Design the heat-side half of a pluggable optical transceiver's housing; 100,000 a year. Datums: heat face z 0, tip y 0, centre x 0; mm.

- Cage: body 18.35 wide; stop face y 4.2, recess at least 10.6 x 1.2 deep; side flaps catch at y 33.8. A sink presses on the heat face.
- Other half: meets at z 4.5. Its tapped bosses, 3.2 across, end at z 3.2, at (±6.4, 14) and (±4, 56), for M1.6 x 5 screws.
- Board: underside z 5.2, 16.4 wide to y 14 and 12.6 behind; capacitors y 19.2 to 22.4; optics hang 3.4.
- Release arms: 0.5 thick, 3.8 high about z 4.25, inner face x 7.8 at the flaps, x 8.55 from y 44.8 to 58 and x 7.8 again from y 59.8, sliding 1.9. Ahead of y 34.5 they are 1.6 high; these tips start at y 26 and from y 28.8 swell into wedges, flush with the body's sides, that lift the flaps. From y 62 the pull tab's plastic lines the arms to x 7.
- Cable axis z 4.5: 5.5 hexagon flange y 62.65 to 64.25, then a neck 4 across; boot flange 6.8 across y 65.85 to 68.25, then a neck 5.5 across. Pull 125 N.
- Springs: undersides z 7.65, in the other half's 1.85 wide slots at x ±5, y 62.7 to 69.2; keep them in.
- Conductive seam bead: 0.4 x 0.6.

The base must carry heat, cable load and shielding in thin walls, so it is a hot-chamber zinc casting, plated with copper and nickel. Arm grooves, cable saddles and flange pockets open to the seam, so the tool needs no side cores.

The floor is 0.9 mm thick. Screw seats stop at z 3.1, 0.1 below the bosses, so tightening closes the seam. The front two seats rise into sockets that locate the other half with 0.08 mm of play all round. Counterbores 1.5 deep sink the 1.3 mm screw heads below the heat face.

Narrow lips rise to z 5.2 and carry the board's edges, with a gap at the capacitors. Beside them runs a channel 0.45 deep, which squeezes the 0.6 mm bead by a quarter. Two keys rise to z 7.6 and shut the springs into their slots. The stop recess is 15 wide and 1.4 deep. At the front of the arms' grooves, square shoulders take the flaps' load. The heavy rear block is cored out under the flange pockets.

The part in CadQuery (millimetres):

```python
"""Base."""

import cadquery as cq
from math import radians, tan

WIDTH, HEIGHT = 18.35, 8.5
STOP_Y, RECESS_W, RECESS_H = 4.2, 15, 1.4
SHOULDER_Y = STOP_Y + 29.6
CARD_W = 16.4
CARD_Z = 5.2
BLOCK_LOW, BLOCK_HIGH = -2.1, HEIGHT + 1.6
BODY_L, BLOCK_END, BLOCK_W, RAMP = 60, 70, 15.1, 1.3
WAIST_Y, WAIST_W = 61.7, 13.4  # under the slider's bridge the rear block is narrower
WALL_Y, NOSE_H, EDGE_R, NOSE_R = 8, 2.5, 0.4, 0.8
PIP_X, PIP_Y, PIP_D, PIP_H = 6.1, 2.9, 2, 0.4
RELIEF_Y, RELIEF_DEEP, RELIEF_H = (18.5, 48.5), 0.8, 1
SEAM_Z = 4.5  # the halves meet on the cable's axis
BASE_PARTING = 1.5
DRAFT, ROOM_DRAFT, PIN_DRAFT, BOSS_DRAFT = 1, 2, 3, 1.5
FLOOR_Z, CEILING_Z, WALL, CORNER_R, ROOT_R = 0.9, 7.7, 0.9, 0.6, 0.35
MOUTH_W, ROOM_W, LEDGE_W = CARD_W + 0.4, 13.1, 11.5
LEDGE_Y, ROOM_END = (16.5, 54), 60
CARD_GAP = 0.3
LIP_GAP = 0.15
SCREWS = [(side * x, y) for x, y in ((6.4, 14), (4, 56)) for side in (-1, 1)]
CLEAR_D = 2
COUNTERBORE_D = 3.8
BOSS_D = 3.4
BOSS_Z = 3.2
SEAT_D = 5.2
SEAT_Z, SOCKET_Z, PILOT_PLAY = BOSS_Z - 0.1, 4, 0.08  # the bosses end clear of their seats, so that the screws close the seam
FIBRE_WAY, SADDLE_PLAY, CRUSH_R, CRUSH = 3, 0.2, 0.3, 0.03
BEAD_R = 1.8
CHANNEL_W = 0.65
CHANNEL_DEEP = 0.45
BEAD_X, BEAD_Y = (ROOM_W + CHANNEL_W) / 2 - LIP_GAP, ROOM_END + 1.1
TRAVEL = 1.9
SHEET = 0.5
BEND_R = 0.5
EDGE_PLAY, FACE_PLAY, END_PLAY = 0.15, 0.15, 0.3
SHOULDER_BREAK = 0.35  # a flap that the wedge has lifted rides over this chamfer
ARM_Z, ARM_H, TIP_H = HEIGHT / 2, 3.8, 1.6  # the wedge lies in a notch of the shoulder
INNER_X, OUTER_X, WEDGE_X = 8.05, 8.8, (WIDTH - SHEET) / 2  # the strip's middle plane where it dips, in the body's side and on the wedge
JOGGLE, CREST_L = 23, 0.9
JOGGLE_RUN, WEDGE_RUN = ((x - INNER_X) / tan(radians(JOGGLE)) for x in (OUTER_X, WEDGE_X))
TIP_Y, TIP_END = 26, SHOULDER_Y - 2 * WEDGE_RUN - CREST_L  # the tip runs behind the castings' wall
DIP_END = 43
FLUSH_END = 58
BRIDGE_TOP = BLOCK_HIGH - 0.2
BRIDGE_UNDER = BRIDGE_TOP - SHEET
TANG_X = 5
TANG_Y = 62.9
SPRING_D = 1.6
SPRING_L = 5.3
SPRING_Y, SPRING_Z = TANG_Y + BEND_R + SHEET, BRIDGE_UNDER - FACE_PLAY - SPRING_D / 2
SLOT_W, SLOT_Y, KEY_Z = SPRING_D + 0.25, (TANG_Y - 0.2, SPRING_Y + SPRING_L), SPRING_Z - SPRING_D / 2 - 0.05
BOOT_D = 6.8
BOOT_NECK_D = 5.5
BOOT_FLANGE_T = 2.4
CRIMP_Y = 62.65
FLANGE_AF = 5.5
FLANGE_T = 1.6
NECK_D = 4
NECK_L = 1.6
BOOT_START = SPIGOT_Y = CRIMP_Y + FLANGE_T + NECK_L
POCKET_DEEP, FLANGE_PLAY = 3.55, 0.09  # play at the seam, most of which the pockets' draft takes up
DIE_Y = 27.5
CAP_Y = DIE_Y - 6.3  # the row of coupling capacitors
LIP_Y = [(LEDGE_Y[0] + 0.5, CAP_Y - 2), (CAP_Y + 1.2, LEDGE_Y[1] - 1)]  # the base's lips leave it and its vias free


def plan(width, y0, y1, radius=0, x=0):
    """A rectangle from y0 to y1, centred on x."""
    sketch = cq.Sketch().push([(x, (y0 + y1) / 2)]).rect(width, y1 - y0).reset()
    if radius:
        sketch = sketch.vertices().fillet(radius).reset()
    return sketch


def disc(d, x, y):
    return cq.Sketch().push([(x, y)]).circle(d / 2).reset()


def drafted(outline, z0, z1, angle=DRAFT, radius=0):
    """The outline at level z0, narrowing toward z1, where its edges may be rounded."""
    solid = cq.Workplane("XY").placeSketch(outline).extrude(abs(z1 - z0), taper=angle)
    if radius:
        solid = solid.faces(">Z").edges().fillet(radius)
    if z1 < z0:
        solid = solid.mirror("XY")
    return solid.translate((0, 0, z0))


def bead_line(width, overrun=0):
    """The gasket's way in the seam: along one wall, and across the rear to the fibres' passage."""
    h = width / 2
    start, end = LEDGE_Y[0] + 0.7 - overrun, FIBRE_WAY / 2 + SADDLE_PLAY - overrun
    wire = (
        cq.Workplane("XY")
        .moveTo(BEAD_X + h, start)
        .lineTo(BEAD_X + h, BEAD_Y - BEAD_R)
        .tangentArcPoint((BEAD_X - BEAD_R, BEAD_Y + h), relative=False)
        .lineTo(end, BEAD_Y + h)
        .lineTo(end, BEAD_Y - h)
        .lineTo(BEAD_X - BEAD_R, BEAD_Y - h)
        .tangentArcPoint((BEAD_X - h, BEAD_Y - BEAD_R), relative=False)
        .lineTo(BEAD_X - h, start)
        .close()
    )
    return cq.Sketch().face(wire.val())


def seam_cuts(way):
    """What both halves lose at the seam: the slider's grooves, the cable's saddles and pockets. way: 1 cover, -1 base."""
    groove_z, notch_z = (ARM_Z + way * (h / 2 + EDGE_PLAY) for h in (ARM_H, TIP_H))
    deep, shallow = (x - SHEET / 2 - FACE_PLAY for x in (INNER_X, OUTER_X))
    edge, pocket_end = WIDTH / 2 - SHOULDER_BREAK, DIP_END + JOGGLE_RUN + TRAVEL + END_PLAY
    groove = cq.Sketch().polygon([
        (edge, SHOULDER_Y), (edge + 1, SHOULDER_Y - 1 / tan(radians(JOGGLE))), (edge + 1, BODY_L + 1), (deep, BODY_L + 1),
        (deep, FLUSH_END + JOGGLE_RUN - END_PLAY), (shallow, FLUSH_END - END_PLAY), (shallow, pocket_end), (deep, pocket_end - JOGGLE_RUN),
        (deep, SHOULDER_Y), (edge, SHOULDER_Y),
    ])
    # open to the side for the wedge, walled in for the tip
    tip_x = deep + SHEET + 2 * FACE_PLAY
    notch = cq.Sketch().polygon([
        (deep, TIP_Y - END_PLAY), (tip_x, TIP_Y - END_PLAY), (tip_x, TIP_END - FACE_PLAY), (deep + 4, TIP_END - FACE_PLAY),
        (deep + 4, SHOULDER_Y + 1), (deep, SHOULDER_Y + 1), (deep, TIP_Y - END_PLAY),
    ])
    cuts = drafted(groove, SEAM_Z, groove_z).union(drafted(notch, SEAM_Z, notch_z)).mirror("YZ", union=True)
    for d, y0, y1 in ((FIBRE_WAY, ROOM_END - 1, CRIMP_Y + 0.5), (NECK_D, CRIMP_Y + 0.5, BOOT_START + 0.5), (BOOT_NECK_D, BOOT_START + 0.5, BLOCK_END + 1)):
        cuts = cuts.union(cq.Workplane("XZ", origin=(0, y0, SEAM_Z)).circle((d + SADDLE_PLAY) / 2).extrude(y0 - y1))
    # A crush rib in the saddle grips the crimp body's neck and grounds it
    rib_z = SEAM_Z + way * (NECK_D / 2 - CRUSH + CRUSH_R)
    cuts = cuts.cut(cq.Workplane("XZ", origin=(0, SPIGOT_Y - NECK_L / 2, rib_z)).circle(CRUSH_R).extrude((NECK_L + 1) / 2, both=True))
    for width, y, length in ((FLANGE_AF + SADDLE_PLAY, CRIMP_Y, FLANGE_T), (BOOT_D, BOOT_START, BOOT_FLANGE_T)):
        cuts = cuts.union(drafted(plan(width, y - FLANGE_PLAY, y + length + FLANGE_PLAY), SEAM_Z, SEAM_Z + way * POCKET_DEEP, DRAFT, ROOT_R))
        if way < 0:  # cores out the base's rear block
            cuts = cuts.union(drafted(plan(width - ROOT_R, y, y + length), SEAM_Z - POCKET_DEEP + 1, BLOCK_LOW + 1.2, PIN_DRAFT, ROOT_R))
    return cuts


inside = (
    cq.Sketch()
    .polygon([
        (-MOUTH_W / 2, WALL_Y + WALL), (MOUTH_W / 2, WALL_Y + WALL), (MOUTH_W / 2, LEDGE_Y[0]), (LEDGE_W / 2, LEDGE_Y[0]),
        (LEDGE_W / 2, ROOM_END), (-LEDGE_W / 2, ROOM_END), (-LEDGE_W / 2, LEDGE_Y[0]), (-MOUTH_W / 2, LEDGE_Y[0]),
        (-MOUTH_W / 2, WALL_Y + WALL),
    ])
    .vertices("<X or >X or >Y")
    .fillet(CORNER_R)
    .reset()
)

base = (
    drafted(plan(WIDTH, 0, BODY_L), BASE_PARTING, 0)
    .faces("<Z").edges("|Y").fillet(EDGE_R)
    .union(drafted(plan(WIDTH, 0, BODY_L), BASE_PARTING, NOSE_H))
    .union(drafted(plan(WIDTH, WALL_Y, BODY_L), BASE_PARTING, SEAM_Z))
)
# Rear block, with a ramp toward the cage
for block in (plan(BLOCK_W, BODY_L - 0.5, WAIST_Y), plan(WAIST_W, WAIST_Y - 0.5, BLOCK_END)):
    base = base.union(drafted(block, BASE_PARTING, SEAM_Z)).union(drafted(block, BASE_PARTING, BLOCK_LOW))
base = base.faces("<Z").edges("<Y").chamfer(RAMP)
# Recess for the cage's stop tab, reliefs along the heat face, pips on the nose
base = base.cut(drafted(plan(RECESS_W, -1, STOP_Y, NOSE_R), 0, RECESS_H))
for side in (-1, 1):
    base = base.cut(drafted(plan(4, *RELIEF_Y, x=side * (WIDTH / 2 - RELIEF_DEEP + 2)), 0, RELIEF_H, PIN_DRAFT))
    base = base.union(drafted(disc(PIP_D, side * PIP_X, PIP_Y), NOSE_H, NOSE_H + PIP_H, 30))
# Room for the board, and the screws' seats; sockets in the front two take the cover's bosses as dowels
hollow = drafted(inside, SEAM_Z, FLOOR_Z, ROOM_DRAFT, ROOT_R)
base = base.cut(hollow)
clear_top_d = CLEAR_D + 2 * (SEAT_Z - BASE_PARTING) * tan(radians(PIN_DRAFT))
for x, y in SCREWS:
    seat = drafted(disc(SEAT_D, x, y), FLOOR_Z, SOCKET_Z if y < LEDGE_Y[0] else SEAT_Z, PIN_DRAFT).intersect(hollow)
    base = (
        base.union(seat)
        .cut(drafted(disc(COUNTERBORE_D, x, y), 0, BASE_PARTING, PIN_DRAFT))
        .cut(drafted(disc(clear_top_d, x, y), SEAT_Z, BASE_PARTING, PIN_DRAFT))
    )
for x, y in SCREWS[:2]:
    base = base.cut(drafted(disc(BOSS_D + 2 * PILOT_PLAY, x, y), CEILING_Z, SEAT_Z, BOSS_DRAFT))
# Lips carry the board, with the gasket's channel at their foot; keys enter the cover's slots and shut the springs in
lip = (ROOM_W - LEDGE_W) / 2 - LIP_GAP
channel = drafted(bead_line(CHANNEL_W, 0.2), SEAM_Z, SEAM_Z - CHANNEL_DEEP, PIN_DRAFT)
spread = (KEY_Z - SEAM_Z) * tan(radians(BOSS_DRAFT))  # the keys widen toward their foot
key_w, key_y = SLOT_W - 2 * PILOT_PLAY + 2 * spread, (SLOT_Y[0] + END_PLAY - spread, SLOT_Y[1] - END_PLAY + spread)
for side in (-1, 1):
    for span in LIP_Y:
        base = base.union(drafted(plan(lip, *span, x=side * (LEDGE_W + lip) / 2), SEAM_Z, CARD_Z, BOSS_DRAFT))
    base = base.cut(channel if side > 0 else channel.mirror("YZ"))
    base = base.union(drafted(plan(key_w, *key_y, x=side * TANG_X), SEAM_Z, KEY_Z, BOSS_DRAFT))
# The front wall shields under the card
base = base.union(drafted(plan(MOUTH_W - 4 * LIP_GAP, WALL_Y + LIP_GAP, WALL_Y + WALL), SEAM_Z, CARD_Z - CARD_GAP, PIN_DRAFT))
base = base.cut(seam_cuts(-1))

result = base
```
